We need the last link of a needle positioner's arm, which also holds the small water-driven stage that tilts the needle by 5°. It works in an MRI scanner, so no metal. Datum: pivot P, with z along the needle.

- **Elbow:** axis through P, 60° from z. Ø6 axle; bearing rings touch at 40.1 and 50.6 from P. Travel 86°, against a fixed 54° key, 5.7 to 8.1 mm off the axis and reaching out to 43.6. A keyed rubber brake sleeve, bore Ø10.5, lies at 46.1 to 50.3.
- **Three silicone bellows at 120°:** each ends in a barbed neck, Ø9 outside, Ø6.8 inside, 3.5 long. Its root is at radius 15.4, z 34.1, and it points out and down by 45°. Each needs water from a Ø1.6 tube, at up to 0.28 MPa.
- **Dome:** stands on six legs, 3.4 wide, at radius 19.1 to 20.7 and down to z 39.3. The leg 30° from the elbow, anticlockwise seen from above, has a Ø3 lug at z 43, out to radius 23.4, which sets the dome's way round.
- **Slider:** three blades, underside 47.95 from P, to be caught if the water is off.

A knock puts 1.5 N m on the elbow. Twenty a year.

Water has to reach three angled necks without a leak, so I print arm, housing and channels as one resin piece. The Ø1.5 channels then have no joints. Only the elbow's bore and the three tube sockets are reamed.

The housing is a ring Ø43.4 with a 1.7 mm wall, hollowed behind each bellows to leave it room. Six notches in the rim take the dome's legs, and a seventh its lug.

Each neck slips between a nipple and a grooved socket. A land 1 mm long on the nipple narrows the gap to 0.88 mm, which squeezes the neck's 1.1 mm wall by a fifth. Behind the land the nipple is relieved, so the rubber can bulge. The barb catches in the groove.

Tubes are bonded 4 mm deep, on 20 mm² each. Three ledges stand 0.6 mm under the slider's blades: clear in use, and there to catch it.

The arm is an H section 13.5 mm wide. Its elbow eye carries a fluted brake hub and the stop's slot.

CAD program (build123d, mm):

```python
"""Upper passive link. One piece with the housing of the fine stage.

The origin is pivot P, called RCM (remote centre of motion) below; x points to the elbow.
The encoding arm is the needle's other arm, which measures its angles; some sizes and functions here serve both.
"""

import math
from build123d import *

UPPER_ARC = 60
BASE_R, PASSIVE_ELBOW_R, ENCODING_ELBOW_R = 38.5, 40.5, 43.9  # RCM to the inner face of the link that swings there
UPPER_LINK_W = 13.5
WEB = 2
INNER_GROOVE = 0.4  # the web fills the H's inner channel but for this much, since the links work in torsion
TRAVEL = {"passive base": (13.5, 87), "passive elbow": (61, 147), "encoding base": (15, 106), "encoding elbow": (55, 160)}  # a cone of 30; the encoding arm follows the guide 5 further
EYE_D, EYE_T, GAP = 18.4, 5, 0.4
OUTER, INNER = EYE_T + GAP, -EYE_T - GAP  # the faces that covers and cups stand on
STOP_R, STOP_H, STOP_ARC = (5.7, 8.1), 3.1, 54
BEARING_BORE = 6
RACE_D = 6.9
HUB_D = 10.4
FLUTES, FLUTE_D, FLUTE_DEPTH = 12, 1.6, 0.5  # they key the liner to its hub, with 3 MPa at 0.4 N m if the glue took none
RING_LOW = 0.2
BRAKE_ROOM_H = 4.7
STAGE_R, STAGE_WALL, STAGE_LOW, STAGE_HIGH = 21.7, 1.7, 32, 42.3
DOME_R = 50
DOME_LEGS, DOME_LEG_W, DOME_LEG_LOW = 6, 3.4, 39.3
DOME_LUG_D, DOME_LUG_R, DOME_LUG_Z = 3, 23.4, 43  # on the dome's leg at 30 degrees from x; a notch in the housing's rim clocks it
SLIDER_T = 2
SLIDER_PLAY = 0.05
LEDGE_TIP, LEDGE_W, LEDGE_T, LEDGE_RIB, LEDGE_LOW, LEDGE_PLAY = 9.6, 3, 1.6, 1.6, 37, 0.6  # a ledge stands clear under each blade, and only catches the slider when the water is let off
BELLOWS_START, BELLOWS_DIP = (7.2, 42.3), 45  # straight, since a bent one in one soft grade bows out under pressure
BELLOWS_FOLDS = 2
FOLD_PITCH = 5.2
ROOT_D, BELLOWS_BORE, BELLOWS_END = 9, 6.8, 1.2
NECK_L = 3.5
NECK_SQUEEZE = 0.25
NECK_LAND, NECK_RELIEF = (0.8, 1.8), 0.25  # the nipple seals on this land, and behind it leaves the rubber room to bulge
BARB, BARB_L = 0.35, 1.2  # stud and neck each end in a barb, which snaps into a groove
SWELL_ROOM = (12.9, 8, 37.5)  # the housing's wall is hollowed behind each bellows: centre, radius and floor
BRACKET_W, BRACKET_LOW, PORT_R, PORT_TOP, LINE_D = 8.4, 26.6, 23.3, 38.6, 1.6
LINE_SOCKET, CHANNEL_D = 4, 1.5  # every tube is bonded this deep into its socket, on 20 mm2
LINE_SLOT = (42, 43.5, 8.6, 2.6)  # where the lines pass through the link: angle from the guide, radius, length, width
CLIP_AT, CLIP_Z = 62, 40.2
VACUUM_AT = 30


def sin(degrees):
    return math.sin(math.radians(degrees))


def cos(degrees):
    return math.cos(math.radians(degrees))


def spot(place, x=0, y=0, z=0):
    return (place * Pos(x, y, z)).position


def way(place, x=0, y=0, z=1):
    return (spot(place, x, y, z) - place.position).normalized()


HERE, FLIP = Location(), Rot(180, 0, 0)
ALONG_X, ALONG_Y = Rot(0, 90, 0), Rot(-90, 0, 0)


def pin(place, d, z0, z1, mode=Mode.ADD):
    """A cylinder along the z of a place."""
    with Locations(place * Pos(0, 0, (z0 + z1) / 2)):
        Cylinder(d / 2, abs(z1 - z0), mode=mode)


def bore(place, d, z0, z1, lead=0):
    """A hole along the z of a place, with a lead-in at z0."""
    pin(place, d, z0, z1, Mode.SUBTRACT)
    if lead:
        turned(place, [(0, z0), (d / 2 + lead, z0), (d / 2, z0 + math.copysign(lead, z1 - z0)), (0, z0 + math.copysign(lead, z1 - z0))], Mode.SUBTRACT)


def block(place, xs, ys, zs, mode=Mode.ADD, corner=0):
    with BuildSketch(mode=Mode.PRIVATE) as plan:
        with Locations((sum(xs) / 2, sum(ys) / 2)):
            sizes = abs(xs[1] - xs[0]), abs(ys[1] - ys[0])
            RectangleRounded(*sizes, corner) if corner else Rectangle(*sizes)
    extrude(place * Pos(0, 0, min(zs)) * plan.sketch, abs(zs[1] - zs[0]), mode=mode)


def outline(points):
    """A closed sketch through (u, v) corners; a third number rounds that corner."""
    with BuildSketch(mode=Mode.PRIVATE) as drawn:
        with BuildLine():
            Polyline(*[p[:2] for p in points], close=True)
        make_face()
        for p in points:
            if len(p) > 2:
                fillet(drawn.vertices().sort_by_distance((*p[:2], 0))[0], p[2])
    return drawn.sketch


def turned(place, points, mode=Mode.ADD, arc=360):
    """A profile of (radius, z) revolved about the z of a place, from its x."""
    revolve(place * (Plane.XZ * outline(points)), Axis(place.position, way(place)), arc, mode=mode)


EYE = {
    "passive base": Pos(0, 0, BASE_R),
    "encoding base": Pos(0, 0, BASE_R),
    "passive elbow": Rot(0, UPPER_ARC, 0) * Pos(0, 0, PASSIVE_ELBOW_R) * Rot(0, 0, 180),
    "encoding elbow": Rot(0, UPPER_ARC, 0) * Pos(0, 0, ENCODING_ELBOW_R) * Rot(0, 0, 180),
}
HUB_END = EYE_T + GAP + BRAKE_ROOM_H  # from the link's inner face to the bearing beyond the brake
HUB = {"passive": (-GAP, HUB_END), "encoding": (OUTER, -HUB_END)}  # its two ends, the brake's last


def stop_sector(place, arc, play=0):
    """The key of a joint's stop or, with play, its slot; either lies about the -x of its place."""
    inner, outer = STOP_R[0] - play, STOP_R[1] + play
    section = [(inner, -GAP), (outer, -GAP), (outer, STOP_H + play), (inner, STOP_H + play)]
    turned(place * Rot(0, 0, 180 - arc / 2), section, Mode.SUBTRACT if play else Mode.ADD, arc)


def flutes(play=0):
    """The plan of a hub's flutes or, less their play, of its liner's keys."""
    with BuildSketch(mode=Mode.PRIVATE) as plan:
        with PolarLocations(HUB_D / 2 - FLUTE_DEPTH + FLUTE_D / 2, FLUTES):
            Circle(FLUTE_D / 2 - play)
    return plan.sketch


def brake_face(name):
    """The face that a joint's cover stands on, with z into the cover."""
    return Pos(0, 0, INNER) * FLIP if name.startswith("encoding") else Pos(0, 0, OUTER)


def swinging_eye(name):
    """The half that swings: an eye with its brake hub, outward on the passive arm and inward on the encoding arm."""
    place, encoding, edge = EYE[name], name.startswith("encoding"), EYE_D / 2
    turned(place, [(0, 0), (edge - 0.3, 0), (edge, 0.3), (edge, EYE_T - 0.3), (edge - 0.3, EYE_T), (0, EYE_T)])
    hub = place * FLIP if encoding else place * Pos(0, 0, EYE_T)
    end = HUB_END if encoding else HUB_END - EYE_T
    turned(hub, [(0, 0), (HUB_D / 2, 0), (HUB_D / 2, end - 0.6), (HUB_D / 2 - 0.3, end - 0.3), (RACE_D / 2 + 0.4, end - 0.3), (RACE_D / 2 + 0.4, end), (0, end)])
    pin(place, RACE_D + 0.8, *((EYE_T, OUTER) if encoding else (-GAP, 0)))


def swinging_eye_holes(name):
    place, (low, high) = EYE[name], TRAVEL[name]
    stop_sector(place, high - low + STOP_ARC + 0.4, play=0.25)
    bore(place, BEARING_BORE, *HUB[name.split()[0]], 0.3)
    extrude(place * brake_face(name) * Pos(0, 0, RING_LOW) * flutes(), BRAKE_ROOM_H, mode=Mode.SUBTRACT)


def h_bar(flange, web, width):
    """An H section from the side views of its flanges and its web."""
    with BuildPart(mode=Mode.PRIVATE) as side:
        extrude(Plane.XZ * flange, WEB / 2, both=True)
        fillet(side.edges().filter_by(lambda e: abs(e.center().Y) > WEB / 4), 0.5)
    with Locations((0, (width - WEB) / 2), (0, (WEB - width) / 2)):
        add(side.part)
    extrude(Plane.XZ * web, (width - WEB) / 2, both=True)


def on_axis(angle, r, x):
    """In a link's side view: r out along the axis that leans by angle, and x from there toward larger angles."""
    return r * sin(angle) + x * cos(angle), r * cos(angle) - x * sin(angle)


THIRDS = [Rot(0, 0, 120 * k) for k in range(3)]
LEG_PLACES = [Rot(0, 0, 360 / DOME_LEGS * (k + 0.5)) for k in range(DOME_LEGS)]
DOME_LUG = Rot(0, 0, VACUUM_AT) * Pos(0, 0, DOME_LUG_Z) * ALONG_X
BLADES = [third * Rot(0, 0, 60) for third in THIRDS]
BELLOWS = Pos(BELLOWS_START[0], 0, BELLOWS_START[1]) * Rot(0, 90 + BELLOWS_DIP, 0)  # z runs from the slider to the housing
BELLOWS_L = BELLOWS_END + BELLOWS_FOLDS * FOLD_PITCH
BELLOWS_SEAT = BELLOWS * Pos(0, 0, BELLOWS_L)
LINE_PORT = Pos(PORT_R, 0, PORT_TOP)
CLIPS = [Rot(0, 0, side * CLIP_AT) * Pos(PORT_R - 0.4, 0, CLIP_Z) * ALONG_Y for side in (-1, 1)]


def barbed(r, root, tip):
    """The side of a stud or neck, or of its socket, as (radius, z) from its root to its tip."""
    sense = math.copysign(1, tip - root)
    catch = tip - sense * BARB_L
    return [(r, root), (r, catch), (r + BARB, catch), (r + BARB, catch + sense * BARB_L / 3), (r, tip)]


def bellows_bracket():
    wall, boss = STAGE_R - STAGE_WALL, ROOT_D / 2 + BARB + 1
    with BuildPart() as bracket:
        extrude(Plane.XZ * outline([(16, 31), (14.6, BRACKET_LOW + 0.6), (19.9, BRACKET_LOW, 2), (PORT_R + 1.9, 33.8, 3), (PORT_R + 1.9, PORT_TOP, 0.6), (wall + 0.9, PORT_TOP), (wall + 0.9, 35), (18, 35)]), BRACKET_W / 2 - 1.2, both=True)
        turned(BELLOWS_SEAT, [(0, 0), (boss, 0), (boss, NECK_L + 0.8, 1), (boss - 2.8, NECK_L + 2.4), (0, NECK_L + 2.4)])
    return bracket.part


def neck_seat(third):
    """A ring-shaped slot between a nipple and a grooved socket."""
    land, relief, socket = BELLOWS_BORE / 2 + NECK_SQUEEZE, BELLOWS_BORE / 2 - NECK_RELIEF, ROOT_D / 2 + 0.03
    nipple = [(relief, NECK_L), (relief, NECK_L - BARB_L), (land, NECK_LAND[1]), (land, NECK_LAND[0]), (land - 0.5, 0)]
    turned(third * BELLOWS_SEAT, [*nipple, (socket + 0.3, 0), *barbed(socket, 0.3, NECK_L)], Mode.SUBTRACT)


def water_way(third):
    """From the socket of a line to the nipple of its bellows."""
    seat, port = third * BELLOWS_SEAT, third * LINE_PORT
    start, end = spot(seat, z=NECK_L + 0.9), spot(port, z=-LINE_SOCKET - CHANNEL_D / 2)
    bore(port, LINE_D + 0.1, STAGE_HIGH + 1 - PORT_TOP, -LINE_SOCKET)
    bore(port, CHANNEL_D - 0.05, 0, -LINE_SOCKET - CHANNEL_D / 2)
    with Locations(start, end):
        Sphere(CHANNEL_D / 2 + 0.1, mode=Mode.SUBTRACT)
    bore(Plane(start, z_dir=end - start).location, CHANNEL_D, 0, (end - start).length)
    turned(seat, [(0, 0), (1.6, 0), (0.8, NECK_L - 1), (0.8, NECK_L + 0.9), (0, NECK_L + 0.9)], Mode.SUBTRACT)


def keeper_ledge():
    top, wall = DOME_R - SLIDER_PLAY - SLIDER_T - LEDGE_PLAY, STAGE_R - STAGE_WALL
    with BuildPart() as ledge:
        with BuildSketch():
            with Locations(((LEDGE_TIP + STAGE_R) / 2 + 1, 0)):
                SlotOverall(STAGE_R - LEDGE_TIP + 2, LEDGE_W)
        extrude(amount=DOME_R)
        revolve(shell(top - LEDGE_T, top, 0, wall + 0.6), Axis.Z, mode=Mode.INTERSECT)
        under = [(x, math.sqrt((top - LEDGE_T / 2) ** 2 - x**2)) for x in (LEDGE_TIP + 2, 16, wall + 0.4)]
        extrude(Plane.XZ * outline([*under, (wall + 0.4, LEDGE_LOW), (wall - 1, LEDGE_LOW), (16, under[1][1] - 3)]), LEDGE_RIB / 2, both=True)
    return ledge.part


def shell(r0, r1, x0, x1):
    """The section of a spherical shell about the RCM, between two distances from the axis."""
    with BuildSketch(mode=Mode.PRIVATE) as section:
        Circle(r1)
        Circle(r0, mode=Mode.SUBTRACT)
        with Locations((x0, 0)):
            Rectangle(x1 - x0, 2 * r1, align=Align.MIN, mode=Mode.INTERSECT)
    return Plane.XZ * section.sketch


def eye(level, x):
    return on_axis(UPPER_ARC, PASSIVE_ELBOW_R + level, -x)

wall = STAGE_R - STAGE_WALL
flange = outline([eye(0.05, 4), eye(0.05, 13) + (14,), (wall + 0.6, STAGE_LOW + 2.2), (wall + 0.6, STAGE_HIGH - 0.6), eye(EYE_T - 0.05, 17) + (18,), eye(EYE_T - 0.05, 4)])
web = outline([eye(INNER_GROOVE, 4), eye(INNER_GROOVE, 13.3) + (14,), (wall + 0.6, STAGE_LOW + 2.3 + INNER_GROOVE), (wall + 0.6, 39.6), eye(3.5, 16) + (17,), eye(3.5, 4)])
with BuildPart() as link:
    h_bar(flange, web, UPPER_LINK_W)
    turned(HERE, [(wall, STAGE_LOW), (STAGE_R, STAGE_LOW, 1.2), (STAGE_R, STAGE_HIGH, 0.4), (wall, STAGE_HIGH)])
    for third in THIRDS:
        bore(third * Pos(SWELL_ROOM[0], 0), 2 * SWELL_ROOM[1], SWELL_ROOM[2], STAGE_HIGH)
    add([third * bellows_bracket() for third in THIRDS])
    add([blade * keeper_ledge() for blade in BLADES])
    for third in THIRDS[1:]:
        for y in (-BRACKET_W / 2 - 1, BRACKET_W / 2 + 1):
            extrude(third * Pos(0, y, 0) * (Plane.XZ * outline([(wall - 0.1, 28.6), (23.6, 33, 3), (23.6, 36, 6), (STAGE_R - 1.2, 41.5), (wall - 0.1, 41.5)])), 0.6, both=True)
    for clip in CLIPS:
        pin(clip, LINE_D + 2.2, -2.5, 2.5)
    swinging_eye("passive elbow")
    swinging_eye_holes("passive elbow")
    for third in THIRDS:
        neck_seat(third)
        water_way(third)
    for clip in CLIPS:
        bore(clip, LINE_D + 0.3, -3, 3)
    lean, r, length, width = LINE_SLOT
    block(Rot(0, lean, 0), (-width / 2, width / 2), (-length / 2, length / 2), (r - 3.5, r + 3.5), Mode.SUBTRACT, 1.2)
    for leg in LEG_PLACES:
        block(leg, (wall - 1, wall + 0.75), (-DOME_LEG_W / 2 - 0.1, DOME_LEG_W / 2 + 0.1), (DOME_LEG_LOW, STAGE_HIGH + 1), Mode.SUBTRACT)
    bore(DOME_LUG, DOME_LUG_D + 0.3, wall, DOME_LUG_R + 0.3)

result = link.part
```
